One pinion drives the output gear of a servo, and I need it designed. It runs on a fixed, hardened 1.5 mm pin. Heights are in mm from its lower end, which rests on another gear's steel end.

The output gear has 34 teeth, module 0.5, 20°, shift −0.5, between −0.25 and 2.75, on an axis 11.6 away. The reduction is to be about 2.6 : 1, and the output sees 2.48 N m at stall.

A bronze wheel, 15.7 across and 1.8 thick, drives the pinion with 1.05 N m. It has to be fixed on the upper end, with its underside at 3.05 and its top level with the pinion's. A brass thrust face is at 5.05. A drum 10.2 across turns on an axis 9.3 away.

It turns at 114 rpm in grease. Backlash here reaches the output directly, so keep it small. 100,000 a year.

A ratio of 2.6 to 34 teeth gives 13. The pitch-line force is 2.48 / 0.00839 = 296 N, so the teeth need a hard surface over a tough core: 16MnCr5, turned, hobbed and case-hardened.

A shift of +0.2 suits the output gear's −0.5 at 11.6 mm centres and reduces undercut. The tip circle is 7.7 mm, which clears the drum by 0.35 mm. Only 0.01 mm is taken off each tooth for backlash.

The pinion is 4.85 mm long, with 0.2 mm of end play under the thrust face. Its top 1.8 mm is turned down to 6.3 mm, which leaves thirteen tooth stubs. The wheel presses over them and sits on the shoulder, so the drive doesn't rest on friction alone.

The bore is 1.515 mm, a running fit with 0.015 mm of play. The wheel's tooth force, 1.05 / 0.0075 = 140 N, pushes the same way as the output's, so the bore loads the pin at about (296 + 140) / (1.5 × 4.65) = 63 MPa on average. Both mouths have 0.1 mm chamfers.

The part in FreeCAD (millimetres):

```python
"""Third pinion."""

import math
import FreeCAD as App
import Part
from FreeCAD import Vector

SMALL_LEAD_IN = 0.1  # on the finer bores and edges
BOTTOM_H = 5.5
SEAM = 0.1  # between each cover's rim and the sleeve
SLEEVE_H = 22.1
SLEEVE_Z = BOTTOM_H + SEAM
SLEEVE_TOP = SLEEVE_Z + SLEEVE_H
DECK_SINK = 2.2
DECK_Z, DECK_T = SLEEVE_TOP - DECK_SINK, 2.8


class Teeth:
    """Involute spur teeth."""

    def __init__(self, module, count, shift, topped=0, pressure_angle=20, backlash=0.02):
        self.module = module
        self.count = count
        self.shift = shift
        self.topped = topped  # off the tip diameter
        self.pressure_angle = pressure_angle
        self.backlash = backlash  # off each tooth

    @property
    def tip_d(self):
        return round(self.module * (self.count + 2 + 2 * self.shift) - self.topped, 2)

    @property
    def root_d(self):
        return self.module * (self.count - 2.5 + 2 * self.shift)


PINION_3 = Teeth(0.5, 13, 0.2, backlash=0.01)
STUB_3 = 6.3
PIN_D, PIN_PLAY = 1.5, 0.015
PINION_BORE = PIN_D + PIN_PLAY
BUSH_PROUD = 0.15
END_PLAY = 0.2  # of the gears between their thrust faces
PASSING = END_PLAY + 0.1  # between gears that pass over each other
WHEEL_1_T, WHEEL_2_T, WHEEL_3_T = 0.8, 1.2, 1.8
DRUM_H = 4.25
GEAR_1_Z = DECK_Z + DECK_T + BUSH_PROUD
GEAR_2_Z = GEAR_1_Z + WHEEL_1_T + PASSING
PINION_3_Z = GEAR_2_Z + WHEEL_2_T + PASSING
STACK_TOP = GEAR_2_Z + DRUM_H + PASSING + WHEEL_3_T
PINION_3_L = STACK_TOP - PINION_3_Z


def polar(radius, angle):
    return Vector(radius * math.cos(angle), radius * math.sin(angle), 0)


def gear_outline(teeth):
    """All teeth of a gear, the first one on +x."""
    pressure = math.radians(teeth.pressure_angle)
    pitch_r, root_r, tip_r = teeth.module * teeth.count / 2, teeth.root_d / 2, teeth.tip_d / 2
    base_r = pitch_r * math.cos(pressure)
    thickness = teeth.module * (math.pi / 2 + 2 * teeth.shift * math.tan(pressure)) - teeth.backlash

    def half_angle(radius):
        roll = math.acos(min(base_r / radius, 1))
        return thickness / (2 * pitch_r) + math.tan(pressure) - pressure - math.tan(roll) + roll

    foot_r = max(base_r, root_r)
    mid_r = (foot_r + tip_r) / 2
    foot, mid, tip = half_angle(foot_r), half_angle(mid_r), half_angle(tip_r)
    pitch = 2 * math.pi / teeth.count
    edges = []
    for i in range(teeth.count):
        a = i * pitch
        if foot_r > root_r:
            edges.append(Part.LineSegment(polar(root_r, a - foot), polar(foot_r, a - foot)).toShape())
        edges.append(Part.Arc(polar(foot_r, a - foot), polar(mid_r, a - mid), polar(tip_r, a - tip)).toShape())
        edges.append(Part.Arc(polar(tip_r, a - tip), polar(tip_r, a), polar(tip_r, a + tip)).toShape())
        edges.append(Part.Arc(polar(tip_r, a + tip), polar(mid_r, a + mid), polar(foot_r, a + foot)).toShape())
        if foot_r > root_r:
            edges.append(Part.LineSegment(polar(foot_r, a + foot), polar(root_r, a + foot)).toShape())
        edges.append(Part.Arc(polar(root_r, a + foot), polar(root_r, a + pitch / 2), polar(root_r, a + pitch - foot)).toShape())
    return Part.Face(Part.Wire(edges))


teeth = PINION_3
length = PINION_3_L
bore = PINION_BORE
stub_d = STUB_3
stub_from = PINION_3_L - WHEEL_3_T
stub_l = WHEEL_3_T

part = gear_outline(teeth).extrude(Vector(0, 0, length))
ring = Part.makeCylinder(teeth.tip_d, stub_l, Vector(0, 0, stub_from)).cut(
    Part.makeCylinder(stub_d / 2, stub_l, Vector(0, 0, stub_from))
)
part = part.cut(ring)
part = part.cut(Part.makeCylinder(bore / 2, length)).removeSplitter()
rims = [e for e in part.Edges if isinstance(e.Curve, Part.Circle) and abs(2 * e.Curve.Radius - bore) < 0.02]
part = part.makeChamfer(SMALL_LEAD_IN, rims)

result = part
Part.show(result)
```
